Two upright machine walls, 1,500 mm apart between their inner faces, are held parallel by three cross ties. Design the long middle piece of a tie. At each end it takes a plug with a spigot 63.8 mm across and 25 mm long, and a collar 15 mm thick that bears on the wall; the wall screw threads into the plug. The worst load comes when the 3.75 t frame is hoisted by eye bolts in the tops of the walls: slings at 60° press the walls together with about 11 kN, which one tie may have to take alone. It also carries cable hangers along its side. Dry indoor hall, 180 pieces a year.

The two collars take 30 mm of the 1,500, so the piece is 1,470 mm long. It only has to be a stiff strut, and a tube does that with little steel: 80 mm outside and 64 mm inside weighs 21 kg, where a solid bar of that diameter would weigh 58 kg.

The 64 mm bore takes the plug's spigot with 0.2 mm of play. The section is 1,810 mm², so 11 kN gives 6 MPa, and buckling is far off at this length. The 8 mm wall leaves enough metal for the end seams and for welding on hangers.

S235 tube welds readily and needs no other strength. It is faced square to length, because the length sets the distance between the walls. Both outer edges get a 0.5 mm chamfer. Paint follows after welding.

The part in OpenSCAD (millimetres):

```openscad
// Tie tube.

$fn = 96;

wall_in = 750;
tie_d = 80;
tie_bore = 64;
tie_length = 2 * wall_in - 30;


// The half section of a round piece along z, centred on the origin; d and bore are diameters.
// edge is the chamfer at both ends of the outside.
module half_section(d, bore, length, edge = 0.5) {
    polygon([
        [bore / 2, -length / 2],
        [d / 2 - edge, -length / 2],
        [d / 2, -length / 2 + edge],
        [d / 2, length / 2 - edge],
        [d / 2 - edge, length / 2],
        [bore / 2, length / 2]
    ]);
}


// With a plain bore.
module roller_tube(d, bore, length) {
    rotate_extrude()
        half_section(d, bore, length);
}


roller_tube(tie_d, tie_bore, tie_length);
```
